Hip padding of a worn load frame. A cloth cover on its outside takes the belt's pull; this part keeps frame and cover off the body.

Datum: centre of the back, on the frame's flat front face, at belt height.

- The frame is flat for 50 mm to each side, then turns forward by 15°. It ends 27 mm below the datum. A pressed hollow, 50 mm wide and 18 mm deep, runs up its middle from 7 mm above the datum.
- Round the wearer: sides 316 mm apart, front ends 128 mm apart and 243 mm ahead of the datum. Webbing closes the front.
- Four screws hold the cover to the frame, 33 mm left and right, at heights of 9 and 37 mm. Their collars have 18 mm flanges, which must clamp the cover only.
- A backing bar on the frame starts 57 mm above the datum and is 16 mm high.
- A lumbar pad, 84 mm wide, 120 mm high and 10 mm thick, is glued to this part's inner face, its middle 31 mm above the datum. It covers the bar and keeps the screw heads off the back.
- The frame presses on the back with up to 430 N.
- The thighs must be free to rise in front.
- Sweat, rain; 200 a year.

Pressure on the back decides the area. The padding is 112 mm high there, but only its upper 83 mm lie on the frame, so over the flat 100 mm, 430 N comes to about 52 kPa. The lumbar pad, with 84 × 100 mm of frame and bar behind it, comes to much the same. If the hollow carries nothing, it is over 70 kPa. The upper edge stays 1 mm below the backing bar.

The piece is one length of 5 mm foam, about 0.8 m long, cut flat on the laser and laid into the cover. One piece leaves no joint under the load.

Toward the front the belt slims to 58 mm: the top edge drops by 38 mm and the bottom rises by 16 mm. This frees the thighs and the belly when the wearer bends or climbs.

Four 19 mm holes let the collar flanges through, so the screws clamp firm cloth and not soft foam, which would creep and loosen them. On each side there is a window of 92 × 30 mm.

The model, in build123d:

```python
"""Waist belt.

The constants count from the ground between the feet: X forward, Y to the left, Z up. The brief's datum is at (-80, 0, 979) there.
The solid's own origin is the belt's left front end, at belt height on the foam's outer face: X along the belt, Y down, Z toward the wearer.
"""

import math
from collections import namedtuple
from functools import cache
from build123d import *

PLATE_X = -82
PLATE_T = 2
WING_Y = 50
WING_ANGLE = 15
EAR_Y = 39
EAR_T = 12
BACKING_Z = 1044
SCREW_Y = EAR_Y - EAR_T / 2
BRACKET_SCREWS, BACKING_SCREWS, BRACKET_DOWELS = ([(s * SCREW_Y, z) for z in levels for s in (1, -1)] for levels in ((988, 1016), (BACKING_Z,), (1002,)))
Bush = namedtuple("Bush", "bore outer length flange")
WEB_T = 1
LAP = 0.1
BELT_T = 5
COVER_T, COVER_RIM = 0.5, 3  # a cloth cover takes the pull and the seams of each pad; the foam only lines it
BAR = 4
BELT_Z = 979
BELT_HALF_H = 56
BELT_WINDOW = (92, 30)
BELT_WAY = [(163, 64), (138, 128), (74, 158), (-22, 158), (-60, 124)]  # outer face from the front end to the back, (x, y)
BELT_COLLAR = Bush(5.2, 8, 2.3, 18)  # the four screws clamp the cover on these, and not the foam


def sin(angle):
    return math.sin(math.radians(angle))


def cos(angle):
    return math.cos(math.radians(angle))


def tan(angle):
    return math.tan(math.radians(angle))


def frame(origin, x_dir, z_dir):
    return Plane(origin, x_dir, z_dir).location


def point(place, x=0, y=0, z=0):
    return (place * Pos(x, y, z)).position


def way(place, x=0, y=0, z=0):
    return point(place, x, y, z) - place.position


def both_halves(half):
    return half + [(-y, z) for y, z in reversed(half)]


def rounded(corners, radius):
    with BuildSketch() as sketch:
        with BuildLine():
            FilletPolyline(*corners, radius=radius, close=True)
        make_face()
    face = sketch.sketch.face()
    return face if face.normal_at().Z > 0 else -face


FORE = Rot(0, 90, 0)
DOWN = Rot(180, 0, 0)
TURNED_ROUND = Rot(0, 0, 180)


def wing(y, z, out=0):
    """A place on the rear face of the left wing: X up, Z rearward."""
    return frame((PLATE_X + (y - WING_Y) * tan(WING_ANGLE), y, z), (0, 0, 1), (-cos(WING_ANGLE), sin(WING_ANGLE), 0)) * Pos(0, 0, out)


class Strip:
    """The way of a flat piece. Its flat runs along X from its start, underside at z = 0; a positive bend folds it up."""

    def __init__(self, start, thickness):
        self.start, self.t, self.x = start, thickness, 0
        self.bends, self.flats, self.spans = [], [start], [[0, 0]]

    def here(self, flat=-1, part=1.0):
        """A place on the middle line of one of the straight runs."""
        a, b = self.spans[flat]
        return self.flats[flat] * Pos(a + (b - a) * part, 0, 0)

    def k(self, radius):
        return 0.38 if radius <= self.t else 0.43 if radius <= 3 * self.t else 0.5

    def allowance(self, angle, radius):
        return math.radians(abs(angle)) * (radius + self.k(radius) * self.t)

    def turn(self, x, angle, radius, skew, part=1.0):
        """Where the flat lies once it has gone through this part of a bend."""
        line, centre = Pos(x, 0, 0) * Rot(0, 0, skew), self.t + radius if angle > 0 else -radius
        return line * Pos(0, 0, centre) * Rot(0, -angle * part, 0) * Pos(-self.allowance(angle, radius) * part, 0, -centre) * line.inverse()

    def run(self, length):
        self.x += length
        self.spans[-1][1] = self.x
        return self

    def bend(self, angle, radius, skew=0):
        self.bends.append((self.x, angle, radius, skew))
        self.flats.append(self.flats[-1] * self.turn(self.x, angle, radius, skew))
        self.x += self.allowance(angle, radius) / cos(skew)
        self.spans.append([self.x, self.x])
        return self

    def corner(self, ahead, angle, radius, skew):
        outer = radius + self.t * (angle > 0)
        return self.run(ahead - outer * tan(abs(angle) / 2) / cos(skew)).bend(angle, radius, skew)

    def via(self, *points, radius):
        """On to the first point, and from there through the others till it heads for the last."""
        for corner, goal in zip(points, points[1:]):
            own = self.here().inverse()
            ahead = point(own, *corner).X
            step = (point(own, *goal) - Vector(ahead, 0, 0)).normalized() - Vector(1, 0, 0)
            angle = 2 * math.degrees(math.atan(math.hypot(step.X, step.Y) / step.Z))
            self.corner(ahead, angle, radius, math.degrees(math.atan(step.Y / step.X)))
        return self

    def to(self, goal):
        return self.run(point(self.here().inverse(), *goal).X)

    def land(self, place, radius):
        """On until it meets the XY plane of a place."""
        seen = self.here().inverse() * place
        up = way(seen, z=1)
        angle = -math.copysign(math.degrees(math.acos(up.Z)), up.X)
        return self.corner(seen.position.dot(up) / up.X, angle, radius, math.degrees(math.atan(up.Y / up.X)))

    def hook(self, side, gap=3, back=12):
        """Round a bar and back; side 1 turns up."""
        return self.bend(90 * side, self.t).run(gap - 2 * self.t).bend(90 * side, self.t).run(back)

    @classmethod
    def from_bar(cls, place, tail):
        """Webbing that starts with a free end, goes round the bar over a place, and leaves along X under that end."""
        strip = cls(place * Pos(tail, 0, 2 * WEB_T + LAP) * Rot(0, 180, 0), WEB_T)
        return strip.run(tail - BAR).bend(-90, WEB_T).run(WEB_T).bend(90, WEB_T).run(BAR - 2 * WEB_T).hook(1, BAR + LAP, WEB_T)

    def round_bar(self, tail, wide=BAR):
        """Round the bar of a lock or buckle that stands here, and back on itself for a length."""
        self.bar, end, plane, before = self.here(), self.x - tail, self.flats[-1], list(zip(self.bends, self.flats))
        self.run(wide / 2 - WEB_T).hook(1, BAR + LAP, wide - 2 * WEB_T).bend(90, WEB_T).run(WEB_T).bend(-90, WEB_T)
        for (x, angle, radius, _), flat in reversed(before):
            if x > end:
                plane = flat
                self.land(plane * Pos(0, 0, 2 * WEB_T + LAP) * DOWN, radius - math.copysign(WEB_T + LAP, angle))
        self.tail_end = plane * Pos(end, 0, 0)
        return self.to(self.tail_end.position)

    def backward(self):
        """The same way, from its end."""
        strip = Strip(self.here() * TURNED_ROUND, self.t)
        for (_, _, radius, _), flat in reversed(list(zip(self.bends, self.flats))):
            strip.land(flat, radius)
        return strip.to(self.start.position)

    def lining(self, thickness):
        """The way of a layer on the inside of this one's bends."""
        strip = Strip(self.start * Pos(0, 0, self.t), thickness)
        for (_, _, radius, _), flat in zip(self.bends, self.flats[1:]):
            strip.land(flat * Pos(0, 0, self.t), radius - thickness)
        return strip.to(self.here().position)

    def in_flat(self, flat, spot):
        p = point(self.flats[flat].inverse(), *spot)
        return p.X, p.Y

    def webbing(self, width):
        return Face(Wire.make_polygon([(0, -width / 2), (self.x, -width / 2), (self.x, width / 2), (0, width / 2)]))

    def laid(self, flat):
        """The flat, folded along the way; the solid stands at the strip's start."""
        rest, parts = [flat], []
        for before, (x, angle, radius, skew) in zip(self.flats, self.bends):
            place, line, width = self.start.inverse() * before, Pos(x, 0, 0) * Rot(0, 0, skew), self.allowance(angle, radius)
            parts += [place * Solid.extrude(f, (0, 0, self.t)) for f in halved(rest, line, Keep.BOTTOM)]
            rest = halved(rest, line * Pos(width, 0, 0), Keep.TOP)
            count, cuts = 4 + round(abs(angle) / 20), []
            for k in range(count + 1):
                reach = Edge.make_line(point(line, width * k / count, -400), point(line, width * k / count, 400))
                ends = sorted((point(line.inverse(), *v) for wire in flat.wires() for v in wire.intersect(reach) or []), key=lambda p: p.Y)
                rims = [[point(line, p.X, p.Y, z) for p, z in ((a, 0), (b, 0), (b, self.t), (a, self.t))] for a, b in zip(ends[::2], ends[1::2])]
                cuts.append([place * self.turn(x, angle, radius, skew, k / count) * Wire.make_polygon(rim) for rim in rims])
            parts += [Solid.make_loft(sections) for sections in zip(*cuts)]
        parts += [self.start.inverse() * self.flats[-1] * Solid.extrude(f, (0, 0, self.t)) for f in rest]
        with BuildPart() as piece:
            add(parts[0].fuse(*parts[1:], tol=1e-4) if parts[1:] else parts[0])
        return piece.part


def halved(faces, line, keep):
    """What lies of some faces before a place's Y axis (BOTTOM), or beyond it (TOP)."""
    halves = [face.split(Plane(line * FORE), keep) for face in faces]
    return [face for half in halves if half for face in (half if isinstance(half, list) else half.faces())]


def pierced(face, *holes):
    return face.cut(*holes).face()


def cut_to(strip, half_outline, z, radius):
    """The flat of a piece that is alike left and right, from half its outline as (distance from the middle, z)."""
    up = way(strip.start, y=1).Z
    return rounded([(strip.x / 2 + u, (v - z) * up) for u, v in both_halves(half_outline)], radius)


def screw_holes(strip, flat, d):
    """Where the four screws pass through the cover or the foam."""
    return [Pos(*strip.in_flat(flat, (PLATE_X, y, z))) * Face(Wire.make_circle(d / 2)) for y, z in BRACKET_SCREWS]


def belt_flat(strip, rim, hole):
    end, window, high = strip.x / 2 - rim, (strip.spans[1][1] + strip.spans[2][0]) / 2, BELT_HALF_H - rim
    flat = cut_to(strip, [(end - 85, BELT_Z + high), (end, BELT_Z + high - 38), (end, BELT_Z - high + 16), (end - 75, BELT_Z - high)], BELT_Z, 14)
    windows = [Pos(x, 0) * slot(*[side + 2 * rim for side in BELT_WINDOW]) for x in (window, strip.x - window)]
    return strip, pierced(flat, *windows, *screw_holes(strip, len(BELT_WAY), hole))


@cache
def belt_cover():
    back = wing(BELT_WAY[-1][1], 0, -PLATE_T - WEB_T).position
    half = [*BELT_WAY[:-1], (back.X, back.Y), (PLATE_X + PLATE_T + WEB_T, WING_Y - (PLATE_T + WEB_T) * tan(WING_ANGLE / 2))]
    points = [Vector(x, y, BELT_Z) for x, y in half] + [Vector(x, -y, BELT_Z) for x, y in reversed(half)]
    strip = Strip(frame(points[0], points[1] - points[0], Vector(0, 0, 1).cross(points[1] - points[0])), COVER_T)
    return belt_flat(strip.via(*points[1:], radius=40).to(points[-1]), COVER_RIM, BELT_COLLAR.outer + 0.2)


@cache
def waist_belt():
    return belt_flat(belt_cover()[0].lining(BELT_T), 0, BELT_COLLAR.flange + 1)


def slot(length, width):
    with BuildSketch() as shape:
        SlotOverall(length, width)
    return shape.sketch


def start(pattern):
    return pattern()[0].start


pattern = waist_belt()

strip, flat = pattern

result = strip.laid(flat)
```
